- The outer wall round the front half of a mobile robot's base. It must come off for service.
- Four plastic blocks hold it: they are glued inside its sides, at y = 78 and 138, and screwed to the chassis from below.
- Datum: front face at y = 0, y to the rear; x from the centre line; z from the floor; mm.
- Its outline follows the deck above: 404 wide, front corners of radius 50.
- A sheet lid closes it at z = 192.5. The rear wall starts at y = 290.2.
- A steel bumper plate stands 3.5 inside the outline, from z = 33 to 104. A notch in it, 150 wide and open upward from z = 49.5, lets the charging pocket through.
- A rubber contact strip, 16 high, sits on the outside along the bottom; its lead enters at x = -36, z = 40.
- A charging pocket, 130 × 65, is centred at x = 0, z = 82.5.
- A depth camera, 90 × 25 with round ends, looks out at x = 0, z = 137, from 5.5 behind the front face.
- Bumps go through the strip into the bumper plate. Made 100 times a year, for indoor use.

This wall curves only at two corners, so it can start as flat sheet. I cut 3 mm ABS by laser, with all openings, and bend it hot over a form to an outside radius of 50. The blank is about 936 × 160 mm. A drawn shell would need a full-size tool for no gain in shape.

With 3 mm of wall, the bumper plate lies 0.5 mm behind. A knock on the contact strip therefore closes that gap and goes into steel; the plastic need not carry it.

The wall runs from 33 mm above the floor up to the lid, and its sides stop 0.4 mm short of the rear wall. The charging opening has 0.2 mm of play all round. The camera's window is 88 × 24 mm, slightly smaller than the camera, so it hides the camera's edge. A 10 mm hole passes the strip's lead. The outside is painted.

The part in CadQuery (millimetres):

```python
"""Front skirt. The origin is on the floor, 310 behind the front face, which is thus at y = -310."""

import cadquery as cq

WALL = 3  # of plastic covers

CHASSIS_W, CHASSIS_L, CHASSIS_R = 404, 620, 50
SKIRT_Z = 33
LID_Z = 194
SKIRT_SEAM_Y, LID_T = -20, 1.5
SKIRT_TOP = LID_Z - LID_T
EDGE_LEAD_AT = (-36, SKIRT_Z + 7)  # x, z
DOCK_W = 130
DOCK_Z = (50, 115)
CHASSIS_CAMERA_Z = 137


def chassis_block(inset=0.0):
    """The chassis plan in front of the seam, with its front corners rounded."""
    front_y = inset - CHASSIS_L / 2
    return (
        cq.Workplane("XY", origin=(0, front_y, SKIRT_Z))
        .box(
            CHASSIS_W - 2 * inset,
            SKIRT_SEAM_Y - 0.2 - front_y,
            SKIRT_TOP - SKIRT_Z,
            centered=(True, False, False),
        )
        .edges("|Z and <Y")
        .fillet(CHASSIS_R - inset)
    )


def front(x, z):
    """A workplane on the inside of the front wall, facing forward."""
    return cq.Workplane("XZ", origin=(x, WALL - CHASSIS_L / 2, z))


dock = front(0, sum(DOCK_Z) / 2).rect(DOCK_W + 0.4, DOCK_Z[1] - DOCK_Z[0] + 0.4).extrude(WALL)
camera_window = front(0, CHASSIS_CAMERA_Z).rect(88, 24).extrude(WALL).edges("|Y").fillet(11)
edge_lead = front(*EDGE_LEAD_AT).circle(10 / 2).extrude(WALL)

panel = (
    chassis_block()
    .cut(chassis_block(WALL))
    .cut(dock)
    .cut(camera_window)
    .cut(edge_lead)
)

result = panel
```
